Links of a small model helicopter snap onto a ball at the end of each servo horn. This part is that ball and its anchorage.

- Link socket: made for a 2.5 mm ball. The link tilts as the swashplate moves and is snapped on and off by hand.
- Horn: acetal, 3.1 mm thick at the tip, boss 4.1 mm across, hole for an M1.4 thread with 0.3 mm pitch. Nothing may stand out underneath.
- The ball's centre lies 1.7 mm above the horn's face.
- Load: up to 10.6 N sideways at the ball when the servo stalls, reversing.
- Fitted by hand at a bench, from the ball's side.
- Dry, dusty surroundings; it must stay smooth and free of rust.
- Four per servo set, so 200,000 a year.

At 200,000 a year a turned stud wastes time and metal, so it is headed from C10C wire. Neck and thread are rolled, and nickel plating keeps the ball smooth and free of rust.

The 10.6 N pull acts 1.7 mm above the horn, 18 N mm. At the M1.4 thread's root, about 1.03 mm across, that is some 170 MPa if the thread takes it alone. A 2.3 mm flange, 0.35 mm thick, seats on the horn and takes part of it, which spares the acetal.

The neck is 1.9 mm across, 0.6 mm less than the ball, so the socket has an edge to snap behind and some room to tilt. The thread is 3.1 mm long and ends flush with the boss.

The stud is driven from above by a 0.9 mm hexagon socket, 1 mm deep. The ball's top is cut flat 1.1 mm above its centre to give the socket a clean mouth. The socket ends above the ball's widest section.

The model, in build123d:

```python
"""Ball stud."""

from build123d import *

EDGE = 0.2
TIP_HEIGHT = 3.1
BALL_D, BALL_Z, BALL_TOP = 2.5, 1.7, 2.8
FLANGE_D, FLANGE_HEIGHT, NECK_D = 2.3, 0.35, 1.9
SOCKET_AF, SOCKET_DEPTH = 0.9, 1.0
STUD_D = 1.4
STUD_LENGTH = TIP_HEIGHT


def level(z):
    return Plane.XY.offset(z)


def ball_height(radius):
    """How far from the ball's centre its section has this radius."""
    return (BALL_D ** 2 / 4 - radius ** 2) ** 0.5


neck_z = BALL_Z - ball_height(NECK_D / 2)
crown_r = ball_height(BALL_TOP - BALL_Z)
with BuildPart() as stud:
    with BuildSketch(Plane.XZ):
        with BuildLine():
            Polyline((crown_r, BALL_TOP), (0, BALL_TOP), (0, -STUD_LENGTH), (STUD_D / 2, -STUD_LENGTH), (STUD_D / 2, 0),
                     (FLANGE_D / 2, 0), (FLANGE_D / 2, FLANGE_HEIGHT), (NECK_D / 2, FLANGE_HEIGHT), (NECK_D / 2, neck_z))
            ThreePointArc((NECK_D / 2, neck_z), (BALL_D / 2, BALL_Z), (crown_r, BALL_TOP))  # for a 2.5 ball link
        make_face()
    revolve(axis=Axis.Z)
    chamfer(stud.edges().group_by(Axis.Z)[0].filter_by(GeomType.CIRCLE), EDGE)
    with BuildSketch(level(BALL_TOP)):
        RegularPolygon(SOCKET_AF / 2, 6, major_radius=False)  # for a 0.9 hexagon key
    extrude(amount=-SOCKET_DEPTH, mode=Mode.SUBTRACT)

result = stud.part
```
